- Standing foot of a robot arm's swing axis; cables enter through it. One per robot, 200 a year, indoors in dust.
- Datum: swing axis, mounting plate at z 0, x toward the cable entry.
- Plate below: M24 threads at (±455, ±365) and (±365, ±455); 16 mm pins at (465, 465) and (−465, −465). It is milled to z 0 under the feet only and lies at z 2 elsewhere; a sponge strip, 12 mm thick when free, seals it to the walls.
- Standing reducer carrier: Ø350, face at z 220, eighteen M16 on a 300 circle, screwed from below. A 10 mm pin at (150, 0) sets its angle; its oil drains at (−150, 0).
- Through its middle a cable sleeve Ø120 turns, down to z 198, in a shaft seal 120 × 150 × 12.
- Harness bracket under the deck: seat at z 180, two M8 at (−30, 69) and (−30, 93). Earth leads: one M6 under the deck, one on the foot at (−465, 465).
- Mastering pin: Ø8 at (388, 0), from the brim above.
- Turning above it: reducer case Ø416 down to z 228, its flange Ø485 with screw heads down to z 243; a brim above z 300 with screw heads down to z 284 at radius 378 and a dog down to z 281.
- The dog pushes a loose stop block, 54 wide and 70 high, top at z 298, along radius 309 for ±21.5° about +x. Its 50 mm end buffers then press with 32 kN.
- Connector plate 310 × 210 at x 560, centred at z 140.
- Loads: tilting 28 kN m at a stop, swing torque 9.8 kN m.

The base joins a wide bolt pattern to a 350 mm carrier and houses the cables between them. That is a hollow bell with feet and a box, and at 200 a year it is sand cast in ductile iron.

The bell is 365 mm in radius with 11 mm walls. Four ribbed feet carry the bolts; the worst one takes 28 kN m × 0.583 m / 1.36 m² = 12 kN. The walls end at z 10, 8 mm above the unmilled plate, so only the feet are milled where the base stands on it. The 12 mm sponge strip is squeezed into that gap and keeps the dust out.

The deck under the carrier is 30 mm thick, for the M16 heads. Round it lies a well of 256 mm radius at its floor, which widens upward and clears the turning flange by 17 mm.

The top stays at z 278, 3 mm under the dog. The stop block's groove is cast into it, 50 mm deep and 60 mm wide at the mouth, and runs on straight at both ends to make room for the buffers. A box cast on behind carries the connector plate on a milled frame.

The part in CadQuery (millimetres):

```python
"""Base."""

import math
import cadquery as cq

STOCK = 4  # on machined faces of castings
DRAFT = 1.5
PRINT = 40  # how far a core reaches into the mould
MILLED = 0.15  # on a milled recess that only leads a link onto its carrier: no gear mesh depends on it, and the axis is mastered afterwards
PILOT = 5  # depth of a centring recess
EDGE_BREAK = 1
PITCH = {6: 1, 8: 1.25}
CLEAR = {16: 17.5, 24: 26}
OIL_PLUG, DRAIN_PLUG = (10, 1, 8), (18, 1.5, 10)  # DIN 906: thread, pitch, length
SMALL_PIN, LARGE_PIN = (10, 10), (16, 20)  # locating pins: diameter, length of shank and of head; beside a pilot or a round pin the head is a diamond
MARK_D, MARK_DEPTH = 8, 12  # mastering hole: at zero a gauge pin passes into it from the brim that turns above
SWING_RANGE = 185
CARRIER_D, CARRIER_CIRCLE, CARRIER_ANGLES, CARRIER_SCREW, CARRIER_PIN = 350, 300, range(10, 360, 20), 16, (150, 0)
SLEEVE_SEAL = (120, 150, 12)
THIN_CORD = 2  # O-rings under flanges
THIN_SEAT = 0.8 * THIN_CORD
BASE_WALL = 11
BASE_R, BASE_H, BASE_PARTING = 365, 278, 10
BASE_FOOT, BASE_FOOT_AT, BASE_FOOT_H = 180, 410, 60
BASE_BOLT = (455, 365)  # eight M24, mirrored about both axes and both diagonals
BASE_PIN_AT = 465
BASE_PAD = (290, 800, 220)  # the flat pads on both sides: width, across both, height
BASE_RIB_AT, BASE_RIB_T = 88, 22
BOX_END, BOX_W, BOX_H = 560, 350, 272
PLATE_W = 310
PLATE_H = 210
PLATE_Z = 140
PLATE_RIM = 26
SWING_Z, DECK_UNDER = 220, 190
DRAIN_AT, DRAIN_D, DRAIN_RING, DRAIN_Z = -150, 11, 12, 204  # the oil's way through the carrier of reducer 1 and out through a rib
BRACKET_Z = 180
BRACKET_SCREWS = (43, 67)
OVERRUN = 1.5  # degrees from the end of the swing range to the buffer
DRAG_R = 309
DRAG_W = 60
DRAG_DEPTH = 50
DRAG_HALF, DOG_HALF = 9, 6  # degrees
DRAG_TRAVEL = SWING_RANGE + OVERRUN - 180 + DRAG_HALF + DOG_HALF
DRAG_BUFFER = (48, 50, 10, 18)
RING_R = 400
CLAMP_CONDUIT = 30
AXIS_CLAMP = 52 / 2  # from the swing axis to the foot of the harness clamp, whose conduit bore lies on the axis
XY = cq.Plane.XY()
CENTRE = [(0, 0)]


def polar(r, angle, x=0, y=0):
    return x + r * math.cos(math.radians(angle)), y + r * math.sin(math.radians(angle))


def circle_of(d, angles):
    """Spots on a pitch circle at the angles given."""
    return [polar(d / 2, a) for a in angles]


def on(plane, x=0, y=0, z=0, flip=False):
    """A plane parallel to the given one through its point x, y, z; flipped, it looks the other way with the same X."""
    return cq.Plane(plane.toWorldCoords((x, y, z)), plane.xDir, plane.zDir * (-1 if flip else 1))


def turned(shape, angle):
    return shape.moved(cq.Location((0, 0, 0), (0, 0, 1), angle))


def oblong(w, h, r, x=0, y=0):
    return [(x + i * (w / 2 - r), y + j * (h / 2 - r), r) for i, j in ((1, 1), (-1, 1), (-1, -1), (1, -1))]


def wrap(circles, grow=0):
    """A taut line anticlockwise round circles (x, y, r; a negative r is a hollow): for each its centre, radius, and the angles at which the line arrives and leaves."""
    circles = [(x, y, r + grow) for x, y, r in circles]
    leave = [math.degrees(math.atan2(b[1] - a[1], b[0] - a[0]) - math.acos((a[2] - b[2]) / math.dist(a[:2], b[:2]))) for a, b in zip(circles, circles[1:] + circles[:1])]
    return [(x, y, r, leave[k - 1], leave[k - 1] + ((leave[k] - leave[k - 1]) % 360 if r >= 0 else -((leave[k - 1] - leave[k]) % 360))) for k, (x, y, r) in enumerate(circles)]


def outline(circles, grow, z):
    arcs = [[cq.Vector(*polar(r, a, x, y), z) for a in (a0, (a0 + a1) / 2, a1)] for x, y, r, a0, a1 in wrap(circles, grow)]
    edges = []
    for a, b in zip(arcs, arcs[1:] + arcs[:1]):
        edges += [cq.Edge.makeThreePointArc(*a), cq.Edge.makeLine(a[2], b[0])]
    return cq.Wire.assembleEdges(edges)


def slab(circles, z0, z1, parting=None, edge=(0, 0), at=XY):
    """An outline raised from z0 to z1, drafted away from the parting, with its lower and upper edges rounded."""
    levels = [z0, parting, z1] if parting is not None and z0 < parting < z1 else [z0, z1]
    lean = lambda z: 0 if parting is None else -abs(z - parting) * math.tan(math.radians(DRAFT))
    block = cq.Workplane(obj=cq.Solid.makeLoft([outline(circles, lean(z), z) for z in levels], True))
    for end, radius in zip(("<Z", ">Z"), edge):
        if radius:
            block = block.faces(end).edges().fillet(radius)
    return block.val().moved(at.location)


def spun(points, at=XY):
    """A closed outline of (radius, z) or (radius, z, corner radius), revolved about the plane's normal."""
    half = cq.Sketch().polygon([p[:2] for p in [*points, points[0]]])
    for r, z, corner in [p for p in points if len(p) == 3]:
        half = half.vertices(cq.selectors.NearestToPointSelector((r, z, 0))).fillet(corner).reset()
    return cq.Workplane("XZ").placeSketch(half).revolve(360, (0, 0, 0), (0, 1, 0)).val().moved(at.location)


def boss(at, d, height, top=STOCK):
    """A drafted round boss that reaches from `height` under its face to `top` above it."""
    return spun([(0, -height), (d / 2 + (height + top) * math.tan(math.radians(2 * DRAFT)), -height), (d / 2, top), (0, top)], at)


def pad(at, d, inner=0, stock=STOCK):
    """The metal over a faced circle or ring."""
    return spun([(inner / 2, 0), (d / 2, 0), (d / 2, stock + 1), (inner / 2, stock + 1)], at)


def land(at, w, h, corner=20):
    """The metal over a faced rectangle."""
    return slab(oblong(w, h, corner), 0, STOCK + 1, at=at)


def bore(at, d, depth, lead=1):
    mouth = [(d / 2, -lead), (d / 2 + lead, 0)] if lead else [(d / 2, 0)]
    return spun([(0, -depth), (d / 2, -depth), *mouth, (0, 0)], at)


def holes(at, spots, d, depth, thread=0, pitch=0):
    """Drilled holes; thread: its length."""
    r, tip = (d - pitch) / 2, 118 if depth > 10 * d else 140
    side = [(0, -depth - r / math.tan(math.radians(tip / 2))), (r, -depth)]
    if thread:
        side += [(r, -thread), (d / 2, -thread)]
    hole = spun([*side, (d / 2, 0), (0, 0)])
    return [hole.moved(at.location * cq.Location((x, y, 0))) for x, y in spots]


def tapped(at, spots, d, thread):
    return holes(at, spots, d, thread + 3 * PITCH[d], thread, PITCH[d])


def oil_holes(at, spots, depth, plug=OIL_PLUG):
    d, pitch, length = plug
    return holes(at, spots, d, depth, length + 3, pitch)


def drill(part, spots):
    """Cuts all holes of a set-up at once."""
    return cq.Workplane(obj=part.val().cut(*spots).clean())


def blend(part, radius, shape):
    """Adds a shape to a casting, with a fillet along the line where they meet."""
    before = cq.Compound.makeCompound([*part.edges().vals(), *shape.Edges()])
    return (
        part.union(shape)
        .edges()
        .filter(lambda e: before.distance(cq.Vertex.makeVertex(*e.positionAt(0.5).toTuple())) > 0.01)
        .fillet(radius)
    )


def radial(r, z, angle):
    return cq.Plane((*polar(r, angle), z), (0, 0, 1), (*polar(1, angle), 0))


def beside(angle, r, aside):
    """The point that lies so far anticlockwise of a radial line, square to it."""
    return polar(aside, angle + 90, *polar(r, angle))


def sector(r, width, half, corner, longer=0):
    """A piece of a ring, `half` degrees to each side of the X axis, whose ends may run on straight."""
    end = [(*beside(half, r + side * (width / 2 - corner), longer - corner), corner) for side in (1, -1)]
    return [(0, 0, r + width / 2), *end, (0, 0, width / 2 - r), *[(x, -y, c) for x, y, c in end[::-1]]]


BASE_BOLTS = [(i * x, j * y) for x, y in (BASE_BOLT, BASE_BOLT[::-1]) for i in (1, -1) for j in (1, -1)]
BASE_PINS = [(BASE_PIN_AT, BASE_PIN_AT), (-BASE_PIN_AT, -BASE_PIN_AT)]
SWING_SEAT = on(XY, z=SWING_Z)
BOX_FACE = cq.Plane((BOX_END, 0, PLATE_Z), (0, 1, 0), (1, 0, 0))
BOX_WINDOW = oblong(PLATE_W - 2 * PLATE_RIM, PLATE_H - 2 * PLATE_RIM, 14)
BRACKET_SEAT = cq.Plane((-CLAMP_CONDUIT, AXIS_CLAMP, BRACKET_Z), (0, 1, 0), (0, 0, -1))
SWING_MARK = (RING_R - 12, 0)
DRAG_GROOVE = sector(DRAG_R, DRAG_W, DRAG_TRAVEL + DRAG_HALF, 6, DRAG_BUFFER[1] + 1)
PLATE_SCREWS = [(i * (PLATE_W / 2 - 12), j * (PLATE_H / 2 - 12)) for i in (-1, 0, 1) for j in (-1, 1)]
DECK_EARTH, FOOT_EARTH = on(XY, *polar(168, -20), DECK_UNDER, flip=True), on(XY, -BASE_PIN_AT, BASE_PIN_AT, BASE_FOOT_H)


def base_pattern():
    base = cq.Workplane(obj=spun([(0, BASE_PARTING), (BASE_R, BASE_PARTING), (BASE_R - 9, BASE_H, 16), (0, BASE_H)]))
    base = blend(base, 8, slab(oblong(*BASE_PAD[:2], 24), BASE_PARTING, BASE_PAD[2], BASE_PARTING, (0, 14)))
    base = blend(base, 10, slab(oblong(2 * (BOX_END - 2 - 400), BOX_W, 16, 400), BASE_PARTING, BOX_H, BASE_PARTING, (0, 14)))
    base = base.union(slab(oblong(PLATE_W + 4, PLATE_H + 4, 12), -16, STOCK, at=BOX_FACE))
    foot = slab(oblong(BASE_FOOT, BASE_FOOT, 26, BASE_FOOT_AT, BASE_FOOT_AT), -STOCK, BASE_FOOT_H + 2, BASE_PARTING, (0, 8))
    web = turned(slab(oblong(260, 2 * BASE_RIB_AT, 10, 440), BASE_PARTING, 32, BASE_PARTING), 45)
    ribs = [turned(base_rib().moved(cq.Location((0, side * BASE_RIB_AT, 0))), 45) for side in (1, -1)]
    for shape in (foot, web, *ribs):
        for angle in range(0, 360, 90):
            base = base.union(turned(shape, angle))
    return (
        base
        .cut(spun([(0, 198), (62, 198), (64, SWING_Z + PILOT + STOCK), (192, SWING_Z + PILOT + STOCK), (195, SWING_Z - 2, 3), (256, SWING_Z - 2, 10), (262, BASE_H + 1), (0, BASE_H + 1)]))
        .cut(slab(DRAG_GROOVE, BASE_H - DRAG_DEPTH, BASE_H + 1, BASE_H + 1))
    )


def base_rib():
    slope = cq.Plane((340, 0, 165), (1, 0, -0.5), (0.5, 0, 1))
    above = cq.Workplane(slope).box(800, 100, 300, centered=(True, True, False))
    rib = slab(oblong(270, BASE_RIB_T + 6, 6, 445), BASE_PARTING, 190, BASE_PARTING)
    return cq.Workplane(obj=rib).cut(above).val()


def base_core():
    return (
        cq.Workplane(obj=spun([(0, -PRINT), (BASE_R - BASE_WALL - 2, -PRINT), (BASE_R - BASE_WALL, BASE_PARTING), (BASE_R - BASE_WALL - 9, BASE_H - 16, 8), (0, BASE_H - 16)]))
        .union(slab(oblong(BASE_PAD[0] - 2 * BASE_WALL, BASE_PAD[1] - 2 * BASE_WALL, 16), -PRINT, BASE_PAD[2] - BASE_WALL, BASE_PARTING, (0, 6)))
        .union(slab(oblong(2 * (BOX_END - 18 - 400), BOX_W - 2 * BASE_WALL, 16, 400), -PRINT, BOX_H - BASE_WALL, BASE_PARTING, (0, 6)))
        .cut(spun([(0, 198), (120, 198, 4), (126, DECK_UNDER - STOCK), (172, DECK_UNDER - STOCK), (200, 200, 10), (272, 200, 16), (279, BASE_H), (0, BASE_H)]))
        .cut(slab([(x, 0, 14) for x in BRACKET_SCREWS], -30, STOCK, -30, at=BRACKET_SEAT))
        .cut(slab(sector(DRAG_R, DRAG_W + 24, DRAG_TRAVEL + DRAG_HALF, 6, DRAG_BUFFER[1] + 22), BASE_H - DRAG_DEPTH - BASE_WALL, BASE_H))
        .cut(slab([(DRAIN_AT, 0, 18), (-BASE_R, 0, 18)], DECK_UNDER - STOCK + 1, BASE_H, edge=(6, 0)))
        .cut(boss(on(XY, *SWING_MARK, BOX_H - 20, flip=True), 20, 20, 0))
        .union(slab(BOX_WINDOW, -32, 20, at=BOX_FACE))
    )


base = base_pattern().cut(base_core())

# faces and bores one by one, then all holes
faced = [
    # underside
    *[land(on(XY, i * BASE_FOOT_AT, j * BASE_FOOT_AT, flip=True), BASE_FOOT + 10, BASE_FOOT + 10) for i in (1, -1) for j in (1, -1)],
    pad(on(XY, z=DECK_UNDER, flip=True), 366, 240),  # seat of the carrier screws
    pad(on(BRACKET_SEAT, sum(BRACKET_SCREWS) / 2), 60),  # bracket boss
    # top
    pad(on(SWING_SEAT, z=PILOT), 400, 120 - 2 * STOCK),  # hub rim
    bore(on(SWING_SEAT, z=PILOT), CARRIER_D + MILLED, PILOT),  # carrier recess
    bore(SWING_SEAT, SLEEVE_SEAL[1] + 2.6 * THIN_CORD, THIN_SEAT, 0),  # O-ring seat
    bore(on(SWING_SEAT, z=-THIN_SEAT), SLEEVE_SEAL[1], SLEEVE_SEAL[2] + THIN_CORD - THIN_SEAT, 0.4),  # seal seat
    *[pad(on(XY, x, y, BASE_FOOT_H), 52, 0, 2) for x, y in BASE_BOLTS],  # washer seats
    pad(FOOT_EARTH, 40, 0, 2),  # earth seat
    bore(on(SWING_SEAT, DRAIN_AT), DRAIN_RING + 2.6 * THIN_CORD, THIN_SEAT, 0),  # O-ring seat of the oil port
    # back
    land(BOX_FACE, PLATE_W + 24, PLATE_H + 24),  # seat of the connector plate
]
for metal in faced:
    base = base.cut(metal)

base = drill(base, [
    *oil_holes(on(XY, z=SWING_Z - 2), circle_of(450, range(45, 360, 90)), 22),  # plugged after machining
    *tapped(DECK_EARTH, CENTRE, 6, 14),
    *tapped(BRACKET_SEAT, [(x, 0) for x in BRACKET_SCREWS], 8, 15),
    *holes(SWING_SEAT, circle_of(CARRIER_CIRCLE, CARRIER_ANGLES), CLEAR[CARRIER_SCREW], SWING_Z - DECK_UNDER + STOCK + 1),
    *holes(SWING_SEAT, [CARRIER_PIN], SMALL_PIN[0], SMALL_PIN[1] + 2),
    *tapped(FOOT_EARTH, CENTRE, 6, 14),
    *holes(on(XY, z=BASE_FOOT_H), BASE_BOLTS, CLEAR[24], BASE_FOOT_H + 1),
    *holes(on(XY, z=BASE_FOOT_H + 2), BASE_PINS, LARGE_PIN[0], BASE_FOOT_H + 4),
    *holes(on(XY, *SWING_MARK, BOX_H), CENTRE, MARK_D, MARK_DEPTH),
    *holes(on(SWING_SEAT, DRAIN_AT), CENTRE, DRAIN_D, SWING_Z - DRAIN_Z),
    *tapped(BOX_FACE, PLATE_SCREWS, 6, 12),
])

# front: the oil drain and the drain of the well
base = drill(base, [
    *oil_holes(radial(BASE_R - 6, DRAIN_Z, 180), CENTRE, BASE_R + DRAIN_AT + 2, DRAIN_PLUG),
    *holes(radial(BASE_R - 6, SWING_Z + 4, 180), CENTRE, DRAIN_D, 116),
])

# the rims of the feet and of the seat of the connector plate
rims = [edge for face in base.faces("<Z or >X").vals() for edge in face.outerWire().Edges()]
result = base.newObject(rims).chamfer(EDGE_BREAK)
```
